- Top cover and rear side wall of a round robot vacuum, 310 mm across. Origin: body axis on the floor; y backward, mm.
- A bumper covers the front 73° to each side. It rests on the chassis wall, swings on a 26 disc at (0, −124), neck 18, top 67.6, and slides back 4.
- Chassis towers end at z 57: (±110.5, −75), (±50, −68), (±88, 88).
- Both wheel arms push up at (±100.5, 10), z 53.7, with up to 60 N each: a 5 kg cat lies on top.
- Dirt bin, x ±62, y 7 to 130, lifts out upward by ledges at (±64, 58), z 66.
- A lid rests at z 68, with 4 mm pegs at (−100, −92), (−20, −98), (112, 76). Four 15 × 3 magnets hold it.
- Also carries a 19 mm button at (63, −100) and two bump switches at 45°.
- Rear wall: blower exhaust, and a charger plug at z 36, 125° from the front on the −x side.
- Under the deck: tyres, x ±111 to ±129, y 10, top z 65; a chassis prop at (−9, −19.5), top z 66; wheel-drop switches at (±118, −37), top z 61.7; the 5.5 mm head of the roller gearcase's top screw at (65, 23), z 61; the blower's nozzle, x 12 to 31, top z 39.4, in a notch of the chassis wall that is open up to the deck.
- 50,000 a year; moulds may have straight side pulls.

Deck and rear wall are one ABS moulding, so the arms' load has no joint to cross. The deck is 2 mm thick and the wall 2.5, with 1° of draft.

The arms push on two posts 12 mm long, right above the contact points. At 60 N on about 29 mm² they see 2 MPa. The bin's opening would weaken the deck, so a wall 2 mm thick runs round it, down to z 46. It widens into a finger well 20 mm deep at each ledge. On the +x side, at y 23, a notch 7 to 9 mm wide for a screw's head cuts through this wall up to z 64.5, so there it stiffens the deck little.

The bumper's disc sits in a keyhole that is 4 mm longer than the disc, which sets the travel. Two lobes on the deck's edge stop the bumper before its switches bottom.

Six bosses meet the chassis towers and take screws from below, so none shows on top. The exhaust leaves through ten slots, 18 × 2.6 mm. They run square to the charger's hole, so two straight side pulls form both.

CAD program (FreeCAD, mm):

```python
"""Upper housing."""

import FreeCAD as App
import Part
from FreeCAD import Vector
from math import acos, atan2, cos, degrees, dist, radians, sin, tan

DRAFT, DEEP_DRAFT = 1, 0.6
WALL, THIN = 2, 1.8
CORNER_R, ROOT_R = 1, 0.5  # inside corners between walls, and roots of ribs and bosses
SHUT_DRAFT = 3.5  # where a mould's halves shut on each other
BOSS_D = 6
PILOT = 2.3
SMALL_BOSS_D = 4.6
SMALL_PILOT = 1.75
BOARD_T = 1.6
SIDES = {"Left": 1, "Right": -1}
BODY_R, SKIRT_Z, TOP_Z, SKIRT_WALL = 155, 19.5, 71, 2.5
DECK_Z, DECK_TOP = 66, 68
DECK_FRONT_R, TYRE_RELIEF = 140.4, 0.8
LID_PEGS, LID_PEG_D = [(-100, -92), (-20, -98), (112, 76)], 4
LID_MAGNETS = [(22, -58), (-22, -58), (107, 62), (-107, 62)]
FINGER_WELL, FINGER_WELL_Z, PLUG_HOLE = (50, 83.5, 47, 85), 48, 12
HEAD_ROOM = 7  # across the notch that clears a screw's head
VENT_AZIMUTH, VENT_Z, VENT_SIZE, VENT_PITCH, VENT_COUNT = 171.5, 35.5, (18, 2.6), (20, 4.2), (2, 5)  # exhaust slots in the rear wall
HOUSING_FROM = 76.5  # azimuth, from straight ahead, at which the fixed side wall begins
END_BEVEL = 26  # on the inner edge of each side wall's ends
BUTTON_AT = (63, -100)
BUTTON_D = 19
FLANGE_R = 144.5
BUMPER_PIVOT = (0, -124)
BUMPER_TAB_D = 26
BUMPER_NECK = 18
BUMPER_TRAVEL = 4
BUMP_AZIMUTH, BUMP_SWITCH_Z, BUMP_STROKE = 45, 52.6, 2.85  # head-on and side hits give the same stroke; the switches click at 2.07 and bear 2.9
MAGNET_D = 15
MAGNET_H = 3
LEDGE_TOP = 24.3
HULL_R, HULL_WALL = 147.5, 2.6
TOWERS = [(110.5, -75), (50, -68), (88, 88)]
TOWER_TOP = 57
DECK_PROP = (-9, -19.5)
PROP_D = 4
GATE_ROOM = 0.7  # over the stub that a gate leaves
JACK_AZIMUTH = -125
JACK_R = 133
JACK_Z = 28
JACK_AXIS = 6.5
BUTTON_BOARD_Z = 56.4
BUTTON_BOARD_HOLES = [(0, -14.5), (0, 14.5)]
BUTTON_BOARD_TURN = -15
AXLE_GEAR = (0.8, 44, 0)  # module, teeth, shift
CASE_ROOM = 1
ROLLER_EARS = [(32.8, 16.8, 175), (12.9, 41, 244), (-30.4, 13.8, 38)]  # screw, and the direction to the case's wall
LONG_SPLIT = 11.5
WHEEL_D = 65
WHEEL_W = 18
WHEEL_FROM = 22
AXLE_Y, AXLE_Z, ARM_X = 10, WHEEL_D / 2, 89
PIVOT = (-60, -13)
DROP = 21
TRIP_PEG = (-72, 25.3)
TRIP_PEG_D = 4
DROP_SWITCH_X, DROP_SWITCH_Z, DROP_PRESS = 118, 55.3, 10  # its lever is pressed so far when the wheel hangs
ROLLER_Y = 10
ROLLER_Z = 20
ROLLER_BOX_X = 68
SEAL_Z = 43.5
SEAL_GAP = 2
BIN = (-62, 62, 7, 130)
BIN_CORNER = 10
FAN_Z = LEDGE_TOP
NOZZLE, NOZZLE_H = (12.2, 31, 0, 36.5), 15.1
SWITCH_HX = -8.6  # lever's hinge along x
SWITCH_HY = 7.6  # lever's hinge above the mounting holes
SWITCH_REACH = 16  # lever's length from its hinge
SWITCH_LIFT = 12.5  # lever's slope at rest
SWITCH_T = 6.4  # case thickness
SWITCH_PITCH = 9.5  # between the mounting holes
LEVER_HINGE = (SWITCH_HX, SWITCH_HY)
X_AXIS, Z_AXIS = Vector(1, 0, 0), Vector(0, 0, 1)


def lean(height, draft=DRAFT):
    return height * tan(radians(draft))


def polar(r, angle, origin=(0, 0)):
    return origin[0] + r * cos(radians(angle)), origin[1] + r * sin(radians(angle))


def facing(r, azimuth, z=0):
    """A frame on the rim whose -y points outward."""
    return App.Placement(Vector(), App.Rotation(Z_AXIS, azimuth)) * App.Placement(Vector(0, -r, z), App.Rotation())


def both(points):
    return [(s * x, y) for s in SIDES.values() for x, y in points]


def plan(frame, points):
    spots = [frame.multVec(Vector(x, y, 0)) for x, y in points]
    return [(p.x, p.y) for p in spots]


def grown(box, by):
    return box[0] - by, box[1] + by, box[2] - by, box[3] + by


def rect(x0, x1, y0, y1, r=0):
    return [(x0, y0, r), (x1, y0, r), (x1, y1, r), (x0, y1, r)]


def centred(x, y, w, h, r=0):
    return rect(x - w / 2, x + w / 2, y - h / 2, y + h / 2, r)


def outline(corners, z=0, inset=0):
    """A polygon through corners (x, y, radius), given anticlockwise, and moved inward by the inset."""
    points = [Vector(x, y, z) for x, y, r in corners]
    bends = []
    for k, (x, y, r) in enumerate(corners):
        u = (points[k] - points[k - 1]).normalize()
        v = (points[(k + 1) % len(points)] - points[k]).normalize()
        turn = u.x * v.y - u.y * v.x
        at = points[k] + (v - u) * (inset / turn)
        if r:
            r = r - inset if turn > 0 else r + inset
            half = acos(u.dot(v)) / 2
            middle = at + (v - u).normalize() * (r / cos(half) - r)
            bends.append((at - u * (r * tan(half)), middle, at + v * (r * tan(half))))
        else:
            bends.append((at, None, at))
    edges = []
    for (start, middle, end), following in zip(bends, bends[1:] + bends[:1]):
        if middle is not None:
            edges.append(Part.Arc(start, middle, end).toShape())
        edges.append(Part.LineSegment(end, following[0]).toShape())
    return Part.Wire(edges)


def prism(corners, z0, z1, draft=DRAFT):
    """Extrudes an outline from z0 to z1; it narrows by the draft on the way."""
    if not draft:
        return Part.Face(outline(corners, z0)).extrude(Vector(0, 0, z1 - z0))
    return Part.makeLoft([outline(corners, z0), outline(corners, z1, lean(abs(z1 - z0), draft))], True, True)


def holes(points, d, z0, z1):
    return [Part.makeCylinder(d / 2, z1 - z0, Vector(x, y, z0)) for x, y in points]


def pilots(points, d, mouth, floor):
    """Drafted holes, d across at their mouth."""
    depth = abs(floor - mouth)
    return [Part.makeCone(d / 2, d / 2 - lean(depth, DEEP_DRAFT), depth, Vector(x, y, mouth), Vector(0, 0, floor - mouth)) for x, y in points]


def bosses(points, d, foot, top, draft=DRAFT):
    """Drafted bosses, d across at their top."""
    height = abs(top - foot)
    return [Part.makeCone(d / 2 + lean(height, draft), d / 2, height, Vector(x, y, foot), Vector(0, 0, top - foot)) for x, y in points]


def join(body, features):
    return body.fuse(features).removeSplitter()


def blend(body, features, z, r=CORNER_R):
    """Rounds the inside corner that these features left at the height z."""
    boxes = [f.BoundBox for f in features]
    for box in boxes:
        box.enlarge(0.1)
    edges = []
    for e in body.Edges:
        b = e.BoundBox
        if abs(b.ZMin - z) < 0.01 and abs(b.ZMax - z) < 0.01 and any(box.isInside(b) for box in boxes):
            edges.append(e)
    return body.makeFillet(r, edges)


def turned(corners, start, end):
    """Revolves a section (r, z) about z, between two azimuths."""
    section = Part.Face(outline(corners))
    section.rotate(Vector(), X_AXIS, 90)
    section.rotate(Vector(), Z_AXIS, start - 90)
    return section.revolve(Vector(), Z_AXIS, end - start)


def tip_r(module, teeth, shift):
    return module * (teeth / 2 + 1 + shift)


def lever_tip(pressed=0):
    x, y = polar(SWITCH_REACH, SWITCH_LIFT - pressed, LEVER_HINGE)
    return x, y + 0.15


def bump_switch_holes(side):
    x, y = lever_tip()
    return plan(facing(FLANGE_R - 0.03 - y, side * BUMP_AZIMUTH), [(u - side * x, v) for u, v in SWITCH_HOLES])


def arm_point(point, drop=0):
    """Where a point of the arm lies (y, z) once the wheel has dropped by that angle."""
    u, w = polar(dist(point, PIVOT), degrees(atan2(point[1] - PIVOT[1], point[0] - PIVOT[0])) - drop, PIVOT)
    return AXLE_Y + u, AXLE_Z + w


DROP_SWITCH_Y = arm_point(TRIP_PEG, DROP)[0] + TRIP_PEG_D / 2 + lever_tip(DROP_PRESS)[1]
SWITCH_HOLES = [(-SWITCH_PITCH / 2, 0), (SWITCH_PITCH / 2, 0)]
JACK_FRAME = facing(JACK_R, JACK_AZIMUTH, JACK_Z)
BUTTON_BOARD_FRAME = App.Placement(Vector(*BUTTON_AT, BUTTON_BOARD_Z), App.Rotation(Z_AXIS, BUTTON_BOARD_TURN))
VENT_FRAME = App.Placement(
    facing(BODY_R - SKIRT_WALL, VENT_AZIMUTH, VENT_Z).Base,
    App.Rotation(Z_AXIS, JACK_AZIMUTH - 90) * App.Rotation(X_AXIS, 90),
)  # the slots run square to the charger's hole
BIN_STEP_Z = SEAL_Z + SEAL_GAP


def wall_parting(z):
    """Radius at which the mould's halves meet: they run slantwise through the side wall, up to its corner with the deck."""
    return BODY_R - SKIRT_WALL - lean(DECK_Z - SKIRT_Z) + lean(DECK_Z - z, SHUT_DRAFT)


def side_wall():
    """Section of the white side wall with its rim, and the edge of the deck."""
    top, inner = BODY_R - lean(TOP_Z - SKIRT_Z), BODY_R - SKIRT_WALL
    return [
        (DECK_FRONT_R - 1, DECK_Z, 0),
        (wall_parting(DECK_Z), DECK_Z, ROOT_R),
        (inner, SKIRT_Z, 0),
        (BODY_R, SKIRT_Z, 0),
        (top, TOP_Z, 0.7),
        (top - SKIRT_WALL + 0.1, TOP_Z, 0.7),
        (top - SKIRT_WALL, DECK_TOP, 0),
        (DECK_FRONT_R - 1, DECK_TOP, 0),
    ]


def wall_ends(azimuth):
    """What to trim off both ends of a side wall, with draft."""
    y, z0, z1 = -BODY_R - 1, SKIRT_Z - 1, TOP_Z + 1
    points = [Vector(0, y, z0), Vector(lean(TOP_Z - SKIRT_Z + 2), y, z1), Vector(-2, y, z1), Vector(-2, y, z0)]
    wedge = Part.Face(Part.makePolygon(points + points[:1])).extrude(Vector(0, 12, 0))
    # inside the parting line the end is bevelled, which gives it draft toward the core
    foot, head = (Vector(lean(z - SKIRT_Z + 1), -wall_parting(z), z) for z in (SKIRT_Z - 1, DECK_Z))
    points = [foot + Vector(x, y, 0) for x, y in ((lean(-1, END_BEVEL), -1), (lean(3, END_BEVEL), 3), (-1, 3), (-1, -1))]
    bevel = Part.Face(Part.makePolygon(points + points[:1])).extrude(head - foot)
    ends = []
    for tool in (wedge, bevel):
        for s, end in zip(SIDES.values(), (tool, tool.mirror(Vector(), X_AXIS))):
            ends.append(end.rotated(Vector(), Z_AXIS, s * azimuth))
    return ends


def finger_wells():
    x0, x1, y0, y1 = FINGER_WELL
    return [rect(x0, x1, y0, y1, 6), rect(-x1, -x0, y0, y1, 6)]


def well_outline():
    """The bin's well, with a finger well on each side."""
    x0, x1, y0, y1 = grown(BIN, 0.6 + WALL)
    _, side, front, back = grown(FINGER_WELL, WALL)
    r = BIN_CORNER + 0.6 + WALL
    half = [(x1, y0, r), (x1, front, CORNER_R), (side, front, 6 + WALL), (side, back, 6 + WALL), (x1, back, CORNER_R), (x1, y1, r)]
    return half + [(-x, y, r) for x, y, r in reversed(half)]


def well_notch():
    """Open downward in the wall of the bin's well, it passes over the head of the roller case's top screw."""
    u, w, _ = ROLLER_EARS[1]
    foot, top = FINGER_WELL_Z - WALL, ROLLER_Z + w + HEAD_ROOM / 2
    box = BIN[1], ROLLER_BOX_X - WALL, ROLLER_Y + u - HEAD_ROOM / 2, ROLLER_Y + u + HEAD_ROOM / 2
    return prism(rect(*grown(box, lean(top - foot, SHUT_DRAFT))), foot, top, SHUT_DRAFT)


def bumper_keyhole():
    r, y0 = BUMPER_TAB_D / 2 + 0.05, BUMPER_PIVOT[1]
    y1, z = y0 + BUMPER_TRAVEL, DECK_Z
    slot = Part.Wire([
        Part.LineSegment(Vector(r, y0, z), Vector(r, y1, z)).toShape(),
        Part.Arc(Vector(r, y1, z), Vector(0, y1 + r, z), Vector(-r, y1, z)).toShape(),
        Part.LineSegment(Vector(-r, y1, z), Vector(-r, y0, z)).toShape(),
        Part.Arc(Vector(-r, y0, z), Vector(0, y0 - r, z), Vector(r, y0, z)).toShape(),
    ])
    return Part.Face(slot).extrude(Vector(0, 0, DECK_TOP - DECK_Z))


def vent_slots(length):
    """They slant through the rear wall, and throw the air aside, well above the floor."""
    core = Part.makeCylinder(BODY_R - 2 * SKIRT_WALL, DECK_Z - SKIRT_Z, Vector(0, 0, SKIRT_Z))
    slots = []
    for i in range(VENT_COUNT[0]):
        for j in range(VENT_COUNT[1]):
            x = (i - (VENT_COUNT[0] - 1) / 2) * VENT_PITCH[0]
            y = (j - (VENT_COUNT[1] - 1) / 2) * VENT_PITCH[1]
            slot = prism(centred(x, y, *VENT_SIZE, 1), -VENT_PITCH[0], length, 0)
            slots.append(slot.transformed(VENT_FRAME.toMatrix()).cut(core))
    return slots


rear = HOUSING_FROM - 0.3, 360.3 - HOUSING_FROM
stop = [(s * (ARM_X + LONG_SPLIT), AXLE_Y) for s in SIDES.values()]
stop_z = AXLE_Z + tip_r(*AXLE_GEAR) + CASE_ROOM + THIN + 0.02
small = plan(BUTTON_BOARD_FRAME, BUTTON_BOARD_HOLES), [p for s in SIDES.values() for p in bump_switch_holes(s)]

housing = turned(side_wall(), *rear)
housing = housing.cut(wall_ends(HOUSING_FROM))
housing = join(housing, holes([(0, 0)], 2 * DECK_FRONT_R, DECK_Z, DECK_TOP))

# the bin's well, with a finger well on each side
well = prism(well_outline(), DECK_Z, FINGER_WELL_Z - WALL)
housing = join(housing, [well])
housing = blend(housing, [well], DECK_Z)
fingers = [prism(f, DECK_TOP, FINGER_WELL_Z) for f in finger_wells()]
housing = housing.cut(fingers)
housing = blend(housing, fingers, FINGER_WELL_Z)
housing = housing.cut(prism(rect(*grown(BIN, 0.6), BIN_CORNER + 0.6), DECK_TOP, BIN_STEP_Z))
housing = housing.cut(well_notch())

# keyhole for the bumper's tab
housing = housing.cut(bumper_keyhole())
housing = housing.cut(prism(rect(-BUMPER_NECK / 2 - 0.7, BUMPER_NECK / 2 + 0.7, -BODY_R, BUMPER_PIVOT[1]), DECK_Z, DECK_TOP, 0))

# lobes that stop the bumper before its switches bottom
lobe = rect(DECK_FRONT_R - 1, FLANGE_R - BUMP_STROKE, DECK_Z, DECK_TOP)
housing = join(housing, [turned(lobe, *sorted((s * BUMP_AZIMUTH, s * (BUMP_AZIMUTH + 3)))) for s in SIDES.values()])

# seats of the magnets that hold the lid
housing = join(housing, bosses(LID_MAGNETS, MAGNET_D + 2 * WALL, DECK_Z, DECK_Z - 1))
housing = housing.cut(holes(LID_MAGNETS, MAGNET_D + 0.2, TOP_Z - WALL - MAGNET_H, DECK_TOP))

# upper stops of the wheel arms, which take the cat's weight
stops = bosses(stop, 7, DECK_Z, stop_z)
housing = join(housing, stops)
housing = blend(housing, stops, DECK_Z, ROOT_R)
housing = housing.cut(pilots(stop, 3.4, stop_z, DECK_Z))

# room over the tyres, and over the gate on the chassis' prop
housing = housing.cut(holes([DECK_PROP], PROP_D + 1, DECK_Z, DECK_Z + GATE_ROOM))
tyres = both([(ARM_X + WHEEL_FROM + WHEEL_W / 2, AXLE_Y)])
housing = housing.cut([prism(centred(x, y, WHEEL_W + 2, 26, 3), DECK_Z, DECK_Z + TYRE_RELIEF, 0) for x, y in tyres])

# the exhaust's slots, and a tongue that shuts the chassis' notch over the fan's nozzle
housing = housing.cut(vent_slots(20))
tongue = prism(centred(0, 0, NOZZLE[1] - NOZZLE[0] - 0.4, WALL), DECK_Z, FAN_Z + NOZZLE_H + 0.3, DEEP_DRAFT)
housing = join(housing, [tongue.transformed(facing(HULL_R - HULL_WALL / 2, VENT_AZIMUTH).toMatrix())])

# ribs that keep the wheel-drop switches on their pins
ribs = both([(DROP_SWITCH_X, DROP_SWITCH_Y - 3)])
housing = join(housing, [prism(centred(x, y, 12, 1.4), DECK_Z, DROP_SWITCH_Z + SWITCH_T + 0.2) for x, y in ribs])

# screw bosses
towers = bosses(both(TOWERS), BOSS_D, DECK_Z, TOWER_TOP)
housing = join(housing, towers)
housing = blend(housing, towers, DECK_Z, ROOT_R)
housing = housing.cut(pilots(both(TOWERS), PILOT, TOWER_TOP, DECK_Z))
for points, z in zip(small, (BUTTON_BOARD_Z + BOARD_T, BUMP_SWITCH_Z + SWITCH_T)):
    housing = join(housing, bosses(points, SMALL_BOSS_D, DECK_Z, z))
    housing = housing.cut(pilots(points, SMALL_PILOT, z, DECK_Z + 0.3))
housing = housing.cut(holes([BUTTON_AT], BUTTON_D, DECK_Z, DECK_TOP))
housing = housing.cut(holes(LID_PEGS, LID_PEG_D + 0.2, DECK_Z, DECK_TOP))
jack_mouth = JACK_FRAME.multVec(Vector(0, 0, BOARD_T + JACK_AXIS))
outward = JACK_FRAME.Rotation.multVec(Vector(0, -1, 0))
housing = housing.cut(Part.makeCylinder(PLUG_HOLE / 2, 30, jack_mouth, outward))  # for the charger's plug

result = housing
Part.show(result)
```
